Each of a toy's four legs is swung about 12° each way, 77 times a minute, by a lever inside the body, and one design must serve all four hips, left and right: 400,000 a year. Along the hip axis, outward from the lever's inner face in mm, a 3 mm steel axle supports it up to 9.8, a link 2 thick with a 4.8 mm eye works it at 2.6 to 4.6 on a radius of 17 and is kept on its pin by a 2.2 x 4.5 washer-head screw, an ABS bearing of 8.2 mm bore surrounds it from 2.6 to 11, and the leg sits on it from 11.2 to 26.1, with a 6.1 mm hole in the last 2. Beyond that, a slip clutch 6.6 deep, whose socket is 5 deep with flats 4.6 apart, takes 0.3 N m from it, held by a 2.6 x 10 screw on the axis.

Lever and shaft are one acetal moulding, so no joint between them can work loose, and acetal runs well in the greased ABS bearing. The shape is symmetrical about the lever's arm, so it fits either side.

The 8 mm journal tapers by 0.6° for release, and its bearing follows. It steps to 6 mm where the leg's floor sits, then to two flats. The clutch is clamped on that last shoulder, which leaves the leg 0.1 mm to slip freely.

At 0.3 N m the link pulls across the arm with 18 N. The arm, 6.4 x 2.4 mm, bends at its hub by 18 x 11.5 / 16.4 = 13 MPa. The flats are the weakest in twist, at about 16 MPa counting only the round core between them.

The bore for the axle is 10 mm deep, and the screw's pilot hole continues it, so the thick journal is cored from end to end.

The part in CadQuery (millimetres):

```python
"""Hip lever. Lever and journal; the leg turns on a step of the journal, and the hip clutch is keyed to its end."""

import math
import cadquery as cq

DRAFT, BOSS_DRAFT = 0.6, 0.9  # degrees: the first on the journal, the flats and the screw holes, the second in the axle's bore
SEAM = 0.1  # the leg's end play under the clutch
HUB_FACE = 20.5  # from the body's face, LEVER_BACK out from the lever's inner face, to the mouth of the clutch's recess in the leg
BIG_PILOT, LITTLE_PILOT = 2.05, 1.75  # thread-forming screws
PLAY = 0.2  # running clearance between mouldings
LEAD_IN = 0.3
LINK_T = 2
LINK_PIN_D = 4.6
LINK_EYE_D = 7.8
LEVER, LEVER_T, LEVER_BACK, HIP_D, AXLE_D, AXLE_IN = 17, 2.4, 10.6, 8, 3, 10
KEY_D, KEY_AF, KEY_L = 6, 4.6, 5  # the lever's end, with two flats for the hip clutch
WELL_DEPTH = 5
WELL_FLOOR = 2
LEVER_SHOULDER = LEVER_BACK + HUB_FACE - WELL_DEPTH - WELL_FLOOR
LEVER_L = LEVER_SHOULDER + WELL_FLOOR + SEAM + KEY_L


def post(x, d, tip, root, draft=BOSS_DRAFT):
    """A boss or a core pin: d across at its tip, and wider toward its root by the draft."""
    length = abs(root - tip)
    root_r = d / 2 + math.tan(math.radians(draft)) * length
    cone = cq.Solid.makeCone(d / 2, root_r, length, cq.Vector(x, 0, tip), cq.Vector(0, 0, root - tip))
    return cq.Workplane(obj=cone)


def pilot(x, d, mouth, end):
    """The cored hole in which a screw forms its thread."""
    return post(x, d, mouth, end, -DRAFT)


def hip_key():
    """The end of the hip lever, with its two flats."""
    start = LEVER_L - KEY_L
    flats = cq.Workplane("XY", origin=(0, 0, start)).rect(2 * KEY_D, KEY_AF).extrude(KEY_L, taper=DRAFT)
    return post(0, KEY_D, start, LEVER_L, -DRAFT).intersect(flats)


PIN_END = LINK_T + 2 * PLAY  # a link's pin stands this far out from its shoulder

plate = (
    cq.Workplane("XY")
    .center(LEVER / 2, 0)
    .rect(LEVER, LINK_EYE_D - 1.4)
    .extrude(LEVER_T)
    .union(cq.Workplane("XY").circle(HIP_D / 2 + 1.5).extrude(LEVER_T))
    .union(cq.Workplane("XY").center(LEVER, 0).circle(LINK_EYE_D / 2).extrude(LEVER_T))
)
journal = post(0, HIP_D, 0, LEVER_SHOULDER, -DRAFT)
hub = cq.Workplane("XY", origin=(0, 0, LEVER_SHOULDER)).circle(KEY_D / 2).extrude(LEVER_L - KEY_L - LEVER_SHOULDER)
link_pin = cq.Workplane("XY").center(LEVER, 0).circle(LINK_PIN_D / 2).extrude(LEVER_T + PIN_END)

lever = plate.union(journal).union(hub).union(hip_key())
lever = lever.faces(">Z").edges().chamfer(LEAD_IN)
lever = (
    lever.union(link_pin)
    .cut(post(0, AXLE_D + PLAY, AXLE_IN, 0))
    .cut(pilot(0, BIG_PILOT, LEVER_L, AXLE_IN - 1))
    .cut(pilot(LEVER, LITTLE_PILOT, LEVER_T + PIN_END, 0))
)

result = lever
```
